A two-start hypoid pinion tilts a welding robot's wrist by driving a 40-tooth ring, toothed from 72 to 90 mm diameter. The pinion's axis passes 18 mm beside the ring's axis and 6.5 mm from its pitch plane. Along that axis, from the mesh, come a needle bearing for a 16 mm track at 26.7 to 39.7 mm, a pair of 10 × 30 × 9 mm ball bearings at 68.9 to 86.9, their M10 × 1 nut, 4 mm thick, and a wheel with an 8 mm bore and 2 × 6 mm key at 94.7 to 102.7. With ball bearings and nut already on, the pinion is pushed in from the wheel's end through the needles. Peak torque at the ring is 70 N m. The gears run in oil and should have next to no play. Quantity: 2,000 a year.

The ring's 70 N m becomes 3.5 N m on the pinion, before friction. With an 8 mm lead that means a thrust of 2π × 3.5 / 0.008 = 2.7 kN, which the ball bearing pair takes; the needles only steady the toothed end.

Pinion and shaft are one piece of 16MnCr5, turned with its teeth. They are cylindrical, so the lathe can cut them. Their tips measure 15 mm and so pass through the 16 mm needle bearing. Behind them a 10 mm neck lets the tool run out. Offset thrust and tooth pressure together stress that neck to about 300 MPa at peak.

The needles roll directly on the shank, ground to 15.99 mm after case-hardening. From there the shaft steps down to a 10.01 mm journal, the nut's thread with a relief groove, and an 8.008 mm end for the pressed wheel. Last, the pinion is lapped with its own ring to take out high spots, and the two stay a pair.

CAD program (build123d, mm):

```python
"""J5 pinion. The needles run on its hardened shank, and a matched pair behind them takes the thrust."""

from collections import namedtuple
from math import acos, atan2, copysign, cos, degrees, dist, pi, radians, sin, sqrt, tan, tau
from build123d import *
from build123d import draft as taper

KEYS = {8: (2, 1.2, 1), 14: (5, 3, 2.3), 16: (5, 3, 2.3), 22: (6, 3.5, 2.8), 62: (2, 1.2, 1)}  # DIN 6885: width, depth in shaft, in hub; the hubs on 62 mm are thin, and take the smallest
PRESS = 0.02
DRILL_POINT = 140
BACKLASH = 0.06
FLANK_ANGLE = 20
SHIM, NIP = 1, 0.2  # a shim is ground to suit its gear or bearing pair; a retainer stands off its housing by the nip, and so clamps its bearing
Hypoid = namedtuple("Hypoid", "starts teeth hand inside outside offset height lead tip root floor top deep cutter")
FOREARM = 700
J5_SET = Hypoid(2, 40, 1, 72, 90, 18, 6.5, 8, 15, 10.4, 0.9, 1, 1.4, 1.5)
PINION_BEARING = (10, 30, 9)
NEEDLE_BEARING = (16, 24, 13)
SHAFT_BEARING = (8, 16, 5)
NEEDLE_TRACK = NEEDLE_BEARING[0] - 0.01  # g5: the needles keep their play once the tight seat has closed their ring
FOREARM_FRONT = 560


def polar(r, angle, at=(0, 0)):
    return at[0] + r * cos(radians(angle)), at[1] + r * sin(radians(angle))


def corners(*points):
    """The outline of a polygon whose corners (x, y, radius) are rounded."""
    out = []
    for a, b, c in zip(points[-1:] + points[:-1], points, points[1:] + points[:1]):
        u, v = Vector(a[0] - b[0], a[1] - b[1]).normalized(), Vector(c[0] - b[0], c[1] - b[1]).normalized()
        r, turn = b[2] if len(b) > 2 else 0, v.cross(u).Z
        centre = Vector(b[0], b[1]) + (u + v) * (r / abs(turn))
        out.append((centre.X, centre.Y, copysign(r, turn)))
    return out


def oblong(x0, x1, y0, y1, r=0):
    return corners((x0, y0, r), (x1, y0, r), (x1, y1, r), (x0, y1, r))


def tangents(outline):
    """For each circle of an outline: where its arc starts, its middle, where it ends, its radius and its angle."""
    normals = [atan2(b[1] - a[1], b[0] - a[0]) - acos((a[2] - b[2]) / dist(a[:2], b[:2])) for a, b in zip(outline, outline[1:] + outline[:1])]
    arcs = []
    for (x, y, r), first, last in zip(outline, normals[-1:] + normals[:-1], normals):
        turn = (last - first) % tau if r > 0 else -((first - last) % tau)
        arcs.append((*[(x + r * cos(first + turn * t), y + r * sin(first + turn * t)) for t in (0, 0.5, 1)], r, turn))
    return arcs


def sketch(outline, plane=Plane.XY, z=0):
    with BuildSketch(plane.offset(z)) as drawn:
        if len(outline) == 1:
            with Locations(outline[0][:2]):
                Circle(outline[0][2])
        else:
            arcs = tangents(outline)
            with BuildLine():
                for (start, middle, end, r, _), following in zip(arcs, arcs[1:] + arcs[:1]):
                    if r:
                        ThreePointArc(start, middle, end)
                    Line(end, following[0])
            make_face()
    return drawn.sketch


def pad(outline, z0, z1, plane=Plane.XY, draft=0, edge=0):
    """The outline extruded from z0 to z1, where it is smaller by its draft and has a rounded edge."""
    way = plane.z_dir * copysign(1, z1 - z0)
    with BuildPart() as p:
        extrude(sketch(outline, plane, z0), abs(z1 - z0), dir=way)
        if draft:
            taper([f for f in p.faces() if abs(f.normal_at().dot(way)) < 0.5], Plane(plane.offset(z0).origin, z_dir=way), draft)
        if edge:
            fillet(p.faces().sort_by(Axis((0, 0, 0), way))[-1].edges(), edge)
    return p.part


def chamfered(profile):
    """The points (radius, z) of a turned profile that is given as (diameter, z, chamfer)."""
    points, out = [Vector(p[0] / 2, p[1]) for p in profile], []
    for k, (p, here) in enumerate(zip(profile, points)):
        near = (points[k - 1], points[(k + 1) % len(points)])
        out += [here + (q - here).normalized() * p[2] for q in near] if len(p) > 2 and p[2] else [here]
    return [(q.X, q.Y) for q in out]


def turned(profile, plane=Plane.XY):
    with BuildPart() as p:
        with BuildSketch(Plane(plane.origin, plane.x_dir, -plane.y_dir)):
            Polygon(*chamfered(profile), align=None)
        revolve(axis=Axis(plane.origin, plane.z_dir))
    return p.part


def ring(bore, outside, z0, z1, edge=0):
    return [(bore, z0, edge * bool(bore)), (outside, z0, edge), (outside, z1, edge), (bore, z1, edge * bool(bore))]


Feature = namedtuple("Feature", "kind name where size depth top more")


def pocket(name, outline, depth, top=0, tool=0):
    return Feature("pocket", name, outline, tool, depth, top, None)


def cutters(plane, f):
    """What one feature takes away."""
    if f.kind in ("face", "pocket"):
        return [pad(f.where, -f.top - f.depth, -f.top, plane)]
    d, z = f.size, -f.depth
    point = lambda across: across / 2 * tan(radians(90 - DRILL_POINT / 2))
    if f.kind == "seat" and f.more[1]:
        profile = [(0, z), (d, z), (d, -f.more[1]), (d + 2 * f.more[1], 0), (0, 0)]
    elif f.kind in ("tap", "ream"):
        core, deep = f.more
        profile = [(0, -deep - point(core)), (core, -deep), (core, z), (d, z), (d, 0), (0, 0)]
    elif f.kind == "groove":
        profile = ring(f.more, d, z, 0)
    elif f.kind == "cone":
        profile = [(0, z), (d, 0), (0, 0)]
    else:
        profile = [(0, z - point(d) * (f.kind == "drill")), (d, z), (d, 0), (0, 0)]
    tool = turned(profile)
    return [tool.moved(plane.location * Pos(x, y, -f.top)) for x, y in f.where]


def machine(*sides):
    """Cuts the features of each side from the part that is being built."""
    for plane, features in sides:
        for f in features:
            add(cutters(plane, f), mode=Mode.SUBTRACT, clean=False)


def spur_teeth(module, count, z0):
    """The outline of an involute gear of 20 degrees, with a tooth on +X."""
    pitch = module * count / 2
    base, root, tip = pitch * cos(radians(20)), pitch - 1.25 * module, pitch + module
    involute = lambda r: sqrt(r * r / base ** 2 - 1) - acos(base / r)
    half = lambda r: degrees((pi / 2 - BACKLASH) / count + involute(pitch) - involute(max(r, base)))
    foot = max(root, base)
    flank = lambda r, side, k=0: polar(r, 360 * k / count + side * half(r))
    with BuildLine() as tooth:
        for side in (-1, 1):
            ThreePointArc(*[flank(r, side) for r in (foot, (foot + tip) / 2, tip)])
            if foot > root:
                Line(flank(root, side), flank(foot, side))
        ThreePointArc(*[flank(tip, side) for side in (-1, 0, 1)])
        Line(flank(root, 1), flank(root, -1, 1))
    return Face(Wire([e.moved(Pos(0, 0, z0) * Rot(0, 0, 360 * k / count)) for k in range(count) for e in tooth.edges()]))


def keyway(bore, z0, z1):
    """The keyway of a hub, DIN 6885."""
    width, _, over = KEYS[round(bore)]
    return pad(oblong(0, round(bore) / 2 + over, -width / 2, width / 2), z0 - 1, z1 + 1)


def key_seat(d, z0, z1):
    """The side from which a shaft's keyway is milled, DIN 6885."""
    width, deep, _ = KEYS[d]
    slot = [(z0 + width / 2, 0, width / 2), (z1 - width / 2, 0, width / 2)]
    return Plane((d / 2, 0, 0), (0, 0, 1), (1, 0, 0)), [pocket("keyway", slot, deep + 0.2, -0.2, tool=width - (1 if width > 2 else 0.5))]


def half_tooth(h, r):
    """Half the thickness of a pinion's tooth at this radius, along the axis."""
    return (h.lead / h.starts - h.floor) / 2 - (r - h.root / 2) * tan(radians(FLANK_ANGLE))


def pinion_teeth(h, z0, z1):
    """The teeth of a hypoid pinion along Z. A tooth points to +X at z = 0, where the pinion meets its ring."""
    def flank(k, side, t):
        r = (h.root + t * (h.tip - h.root)) / 2
        return polar(r, 360 * (k / h.starts + (side * half_tooth(h, r) + h.hand * z0) / h.lead))
    with BuildSketch(Plane.XY.offset(z0)) as across:
        with BuildLine():
            for k in range(h.starts):
                for side in (-1, 1):
                    Spline(*[flank(k, side, t / 5) for t in range(6)])
                ThreePointArc(*[flank(k, side, 1) for side in (-1, 0, 1)])
                ThreePointArc(flank(k, 1, 0), flank(k + 0.5, 0, 0), flank(k + 1, -1, 0))
        make_face()
    return Solid.extrude_linear_with_rotation(across.sketch.face(), (0, 0, z0), (0, 0, z1 - z0), h.hand * 360 * (z1 - z0) / h.lead)


def mesh_point(h):
    """How far along its axis the pinion meets the ring."""
    return sqrt(((h.inside + h.outside) / 4) ** 2 - h.offset ** 2)


def spur_gear(pair, count, profile, z0, z1, *sides):
    """A turned blank with hobbed teeth from z0 to z1; a bore has a keyway."""
    core = pair.module * (count - 3)
    with BuildPart() as p:
        add(turned([q if q[0] < pair.module * count else (core, q[1]) for q in profile]))
        if profile[0][0]:
            add(keyway(profile[0][0], profile[0][1], z1), mode=Mode.SUBTRACT)
        machine(*sides)
        rim = spur_teeth(pair.module, count, z0).make_holes([Wire.make_circle(core / 2, Plane.XY.offset(z0))])
        extrude(rim, z1 - z0, dir=(0, 0, 1))
    return p.part


def on_neck(d, shank):
    """Where the cone of 45 degrees that leads from a pinion's neck to its shank has this diameter."""
    return d, shank[0][1] - (shank[0][0] - d) / 2


def hypoid_pinion(h, teeth, shank, *sides, relief=None, wheel=None):
    """Hardened and then lapped with its ring, and the two stay a pair."""
    profile = [(0, teeth[1]), (h.root - 0.4, teeth[1]), on_neck(h.root - 0.4, shank), *shank]
    with BuildPart() as p:
        add(spur_gear(wheel[0], wheel[0].large, profile, *wheel[1:]) if wheel else turned(profile))
        if relief:
            add(turned(ring(*relief)), mode=Mode.SUBTRACT)
        machine(*sides)
        add(pinion_teeth(h, *teeth), clean=False)
    return p.part


SHAFT_END = SHAFT_BEARING[0] + 0.008
WRIST_REAR = FOREARM_FRONT - FOREARM
SPUR_ROOM = 16
PAIR_REAR = SPUR_ROOM - NIP + SHIM
PAIR_FRONT = SPUR_ROOM - NIP + SHIM + 2 * PINION_BEARING[2]


def wrist_pinion_sizes(h):
    """The teeth, shank, key and thread relief of a wrist pinion, measured back from its mesh."""
    face = round(-WRIST_REAR - mesh_point(h), 2)
    track, journal, nut = NEEDLE_TRACK, PINION_BEARING[0] + PRESS / 2, face - PAIR_REAR
    shank = [(track, 12.5), (track, face - PAIR_FRONT, 0.3), (journal, face - PAIR_FRONT), (journal, nut - 2), (10, nut - 2), (10, face - 9, 0.3), (SHAFT_END, face - 9), (SHAFT_END, face - 1, 0.3), (0, face - 1)]
    return (-5.5, 6), shank, (8, face - 8, face - 2), (8.8, 11, nut - 2, nut)


h = J5_SET

teeth, shank, key, relief = wrist_pinion_sizes(h)

result = hypoid_pinion(h, teeth, shank, key_seat(*key), relief=relief)
```
